The steered wheels of a 96 t container carrier swing on kingpins, one above and one below the axle. This is the bearing for one kingpin.

Datum is the inner end of its seat, a 135 mm bore, 88 mm deep, in a steel arm. The kingpin's journal is hardened and ground to 119.78 mm. A cap closes the outer end and reaches 3 mm into the bore. Grease is pumped in under the cap. It must also reach a thrust washer that lies against the inner end.

The wheel carries 235 kN, 370 mm outside the kingpins. The two bearings' middles lie about 526 mm apart. The pin swings up to 39° each way at 20°/s, often under full load, in wet and salty surroundings. 640 a year.

Slow swinging under high load suits a greased plain bush better than rollers, which would dent where they stand. The side load is 235 x 370 / 526 = 165 kN. On 120 x 82 mm that is 17 MPa, which phosphor bronze on a hardened pin bears well.

I turn the bush from continuously cast tube, with bore and seat in one chucking so that they run true. The outside is 135.1 mm for a press fit. The bore is 120 mm; about half of its 0.22 mm of play goes as the bush is pressed in.

At 82 mm long, the bush stops 3 mm short of the cap, which leaves a ring of space for grease. Six grooves run the full length, 1.8 mm deep. They are the corners of a hexagon, so one broach cuts them all, and they lead the grease past the journal to the thrust washer. The leading outer edge is tapered for pressing in.

The model, in CadQuery:

```python
"""Kingpin bush. Six grooves lead the grease from under the cap along the journal, and on to the thrust washer."""

import math

import cadquery as cq

KINGPIN_D = 120
KING_BUSH_D = 135
KING_BUSH_L = 82
KING_BUSH_SEAT = KING_BUSH_D + 0.1
BUSH_GROOVES = 107


def kingpin_bush_blank():
    r, bore = KING_BUSH_SEAT / 2, KINGPIN_D / 2
    return (
        cq.Workplane("XZ")
        .polyline([(bore, 0), (r - 1, 0), (r, 2), (r, KING_BUSH_L), (bore + 1, KING_BUSH_L), (bore, KING_BUSH_L - 1)])
        .close()
        .revolve(360, (0, 0), (0, 1))
    )


blank = kingpin_bush_blank()
grooves = cq.Workplane("XY").polygon(6, BUSH_GROOVES / math.cos(math.pi / 6)).extrude(KING_BUSH_L)
bush = blank.cut(grooves)

result = bush
```
